This pin is the hinge of a locking lever on a hose coupler.

- It passes through two aluminium lugs, each 15 mm thick with an 18 mm gap between them, 48 mm over the outside. The reamed holes are 11 mm and in line.
- The lever between the lugs is 16 mm wide with an 11 mm bore. It must turn freely through 120°.
- The pin must neither turn in the lugs nor creep out, and must not stand proud of them.
- It goes in from one side, with the lever already in place.
- On pressure test the lever pulls on it with 16.9 kN, square to its length.
- It works outdoors in water, sewage and diesel.
- Each coupler has two, so 10,000 a year are needed.

Bending decides the steel. With the reactions at mid-lug, the moment is 8.45 kN x 12.5 mm = 106 N·m, about 830 MPa in a 10.92 mm shank. Quenched and tempered 42CrMo4 bar yields near 900 MPa, so I turn the pin from that. Shear is only 90 MPa.

The shank has 0.08 mm of clearance in the 11 mm holes, so the lever turns on it and the pin slides through the first lug and the lever. The last 10 mm is knurled to 11.09 mm and bites into one lug. This grip ends 5 mm short of the lever, so it can't bind it. A 1 mm taper leads into the knurl, and 1.2 mm chamfers at both ends help the pin start.

At 48 mm long it ends flush with the lugs. It is zinc plated against rust, then baked, because steel this hard can turn brittle from the plating bath.

CAD program (CadQuery, mm):

```python
"""Pivot pin. Along z, centred; the thicker end at +z is knurled and grips in its lug."""

import cadquery as cq

PIVOT_D = 11
LUG_W = 48
PIN_CHAMFER = 1.2
PIN_PLAY, PIN_GRIP, KNURL_L = 0.08, 0.09, 10

shank, grip, end = (PIVOT_D - PIN_PLAY) / 2, (PIVOT_D + PIN_GRIP) / 2, LUG_W / 2
pin = (
    cq.Workplane("XZ")
    .polyline([(0, -end), (shank, -end), (shank, end - KNURL_L - 1), (grip, end - KNURL_L), (grip, end), (0, end)])
    .close()
    .revolve(360, (0, 0, 0), (0, 1, 0))
    .faces("<Z or >Z")
    .edges()
    .chamfer(PIN_CHAMFER)
)

result = pin
```
